- It joins the pull rod of a robot's spring balancer to a pin on the moving arm.
- Datum: the pin's axis. The pin is 40 across and runs in a bronze bush, 40 × 48 × 40 long, which this part holds.
- The rod's axis meets the pin's at a right angle. The rod is 40 across; its end face is 69.1 from the pin's axis and has an M20 thread, 40 deep.
- The pin sits between two cast ears, 48 apart. This part must float between them.
- On the side away from the rod, the arm's hub comes within 44 of the pin's axis.
- Load: always a pull, from 13.5 to 27.4 kN with each swing of the arm.
- Dusty hall.
- 1,200 a year.

The pull never reverses, so a plain eye on a threaded stud is enough. It is milled from C45 flat bar: the outline is flat, and 1,200 a year would hardly repay a forging die.

The bush needs a bore of 48. A ring of 76 leaves 14 mm of steel round it and clears the arm's hub by 6. Beside the bore the stress is 27,400 / (2 × 14 × 42) = 23 MPa. The width of 42 covers the 40 mm bush and leaves 3 mm to each ear.

The shank is 44 wide, so its end gives the rod's whole face a seat. Fillets of 15 lead it into the ring. An M20 thread, 30 deep, takes the stud, which sees 27,400 / 245 = 112 MPa. With the drill's point the hole is about 40 deep, and almost 5 mm of steel is left before the bush. A deeper thread would soon break into its seat.

The part in FreeCAD (millimetres):

```python
"""Rod eye."""

import math

import FreeCAD as App
import Part
from FreeCAD import Vector

J2_AHEAD = 312
J2_HEIGHT = 670
PITCH = {3: 0.5, 4: 0.7, 5: 0.8, 6: 1, 8: 1.25, 10: 1.5, 12: 1.75, 16: 2, 20: 2.5, 24: 3}
BUSH_D = 48
J2_AT = (J2_AHEAD, J2_HEIGHT)
TRUNNION_AT = (-355, 632)
CRANK = 230
BALANCER_SPAN = math.dist(TRUNNION_AT, J2_AT) - CRANK
CAN_FRONT = 295
SPRING_LENGTH, SPRING_SEAT = 453, 4
PISTON_T, ROD_SEAT = 18, 13
PISTON_X = CAN_FRONT - 6 + 2 * SPRING_SEAT - SPRING_LENGTH - PISTON_T
ROD_LENGTH = 530
EYE_D, EYE_WIDTH, EYE_SHANK = 76, 42, 44
EYE_FILLET = 15
EYE_REACH = BALANCER_SPAN - ROD_LENGTH - PISTON_X - ROD_SEAT
BUSH_LEAD = 1
STUD_D, STUD_DEPTH = 20, 30


def rod_eye_outline():
    r, half = EYE_D / 2, EYE_SHANK / 2
    # The fillets touch both the round eye and the sides of the shank
    y = half + EYE_FILLET
    x = -math.sqrt((r + EYE_FILLET) ** 2 - y ** 2)
    centre = Vector(x, y, 0)
    on_shank = Vector(x, half, 0)
    on_eye = centre * (r / (r + EYE_FILLET))
    middle = centre + ((on_shank + on_eye) * 0.5 - centre).normalize() * EYE_FILLET
    end = Vector(-EYE_REACH, half, 0)

    def below(p):
        return Vector(p.x, -p.y, 0)

    edges = [
        Part.LineSegment(below(end), below(on_shank)),
        Part.Arc(below(on_shank), below(middle), below(on_eye)),
        Part.Arc(below(on_eye), Vector(r, 0, 0), on_eye),
        Part.Arc(on_eye, middle, on_shank),
        Part.LineSegment(on_shank, end),
        Part.LineSegment(end, below(end)),
    ]
    return Part.Face(Part.Wire([edge.toShape() for edge in edges]))


def bush_bore():
    """The bore for the bush, right through, with a lead at its upper end."""
    r, top = BUSH_D / 2, EYE_WIDTH / 2
    return [
        Part.makeCylinder(r, EYE_WIDTH + 2, Vector(0, 0, -top - 1)),
        Part.makeCone(r, r + BUSH_LEAD, BUSH_LEAD, Vector(0, 0, top - BUSH_LEAD)),
    ]


def stud_hole():
    """The tapped hole for the rod. Threads are plain at the major diameter, and blind holes end in the drill's point."""
    core = STUD_D - PITCH[STUD_D]
    floor = STUD_DEPTH + 2 * PITCH[STUD_D]
    mouth, ahead = Vector(-EYE_REACH, 0, 0), Vector(1, 0, 0)
    return [
        Part.makeCylinder(STUD_D / 2, STUD_DEPTH, mouth, ahead),
        Part.makeCylinder(core / 2, floor, mouth, ahead),
        Part.makeCone(core / 2, 0, 0.3 * core, mouth + ahead * floor, ahead),
    ]


eye = rod_eye_outline().extrude(Vector(0, 0, EYE_WIDTH))
eye.translate(Vector(0, 0, -EYE_WIDTH / 2))
for tool in bush_bore() + stud_hole():
    eye = eye.cut(tool)

result = eye.removeSplitter()
Part.show(result)
```
